A drone's tether brings 400 V to a plug that is thrown out in flight. You design the plug's body; the tether's pull goes through a hook beside it.

Datum: upper face of the steel latch plate, on the plug's axis.

- Plate: 1.52 mm thick. It slides sideways; its keyhole is 17.5 mm wide where the plug passes and 9.6 mm where it holds.
- Guide bore in the housing: 16.6 mm, from 1.5 to 8 mm below the datum. Below that a recess of 23.6 mm reaches down to 13 mm.
- Contact: a touch-proof coaxial butt contact for 500 V, in the form of a brass cylinder, 11 mm across, bonded in; it ends 17 mm above the datum. A sprung plunger presses on it with up to 11.5 N.
- The socket's rim is 9 mm above the datum.

To latch, the crew pushes the plug in from below, about 1.5 mm further than it hangs. The lead leaves downward and must be sealed against rain and guarded against kinks. 100 a year.

The latch plate must slide in freely while the plug is held up, so the neck is longer than the plate is thick: 3.5 mm against 1.52 mm. That gives 1.7 mm of overtravel and 0.3 mm of play. The neck is 9 mm across for the 9.6 mm slot. The 16 mm head above it passes the keyhole's wide end, and once latched it stays at least 1 mm under the socket's rim, even when pushed up.

With a 4 mm bore for the lead, the neck has 51 mm² of section. The plunger's 11.5 N load it with 0.2 MPa, so nylon is ample, and it insulates. I sinter it in PA12.

The contact sits in a 4 mm deep recess with 0.3 mm of play for the adhesive. Below the housing the body widens to 20 mm as a grip. A cup in its foot, 16 mm across and 4 mm deep, takes potting compound round the lead, and two guards reach 19 mm further down beside it. They stand 12 mm apart and leave two sides open, so by themselves they would let the lead, at most 4 mm thick, kink where it leaves the potting. Before it is potted, it therefore gets 35 mm of adhesive-lined shrink sleeve, with the top 4 mm in the cup. The sleeve stiffens the lead where it leaves the potting, and ends 12 mm below the guards.

The model, in CadQuery:

```python
"""Plug, as it hangs in the latch. The datum, the latch plate's upper face, lies at z = PLATE_TOP = -19.98."""

import cadquery as cq

PRINTED = 0.3
HOUSING = (136, 94, 28)
LEDGE_Z = -21.5
PLATE_T = 1.52
PLATE_TOP = LEDGE_Z + PLATE_T
PLUG_D = 20
PLUG_HEAD_D = 16
PLUG_NECK_D = 9
PLUG_TOP = -14
PLUG_FOOT = -46
CONTACT_D = 11
PLUG_LIFT = 1.7
POTTING = (16, 4)


neck = LEDGE_Z - PLUG_LIFT - 0.3
plug = (
    cq.Workplane("XZ")
    .polyline([
        (2, PLUG_FOOT + POTTING[1]),
        (POTTING[0] / 2, PLUG_FOOT + POTTING[1]),
        (POTTING[0] / 2, PLUG_FOOT),
        (PLUG_D / 2, PLUG_FOOT),
        (PLUG_D / 2, -HOUSING[2] - 6),
        (PLUG_HEAD_D / 2, -HOUSING[2] - 4),
        (PLUG_HEAD_D / 2, neck),
        (PLUG_NECK_D / 2, neck),
        (PLUG_NECK_D / 2, PLATE_TOP),
        (PLUG_HEAD_D / 2 - 1.5, PLATE_TOP),
        (PLUG_HEAD_D / 2, PLATE_TOP + 0.6),
        (PLUG_HEAD_D / 2, PLUG_TOP - 1),
        (PLUG_HEAD_D / 2 - 1, PLUG_TOP),
        ((CONTACT_D + PRINTED) / 2, PLUG_TOP),
        ((CONTACT_D + PRINTED) / 2, PLUG_TOP - 4),
        (2, PLUG_TOP - 4),
    ])
    .close()
    .revolve(360, (0, 0, 0), (0, 1, 0))
)

# guards of the tether's lead, which wears a shrink sleeve here, potted in with it
guards = (
    cq.Workplane("XY", origin=(0, 0, PLUG_FOOT - 19))
    .pushPoints([(0, side * (6 + 9.5) / 2) for side in (-1, 1)])
    .rect(9, 9.5 - 6)
    .extrude(19 + POTTING[1])
)

result = plug.union(guards)
```
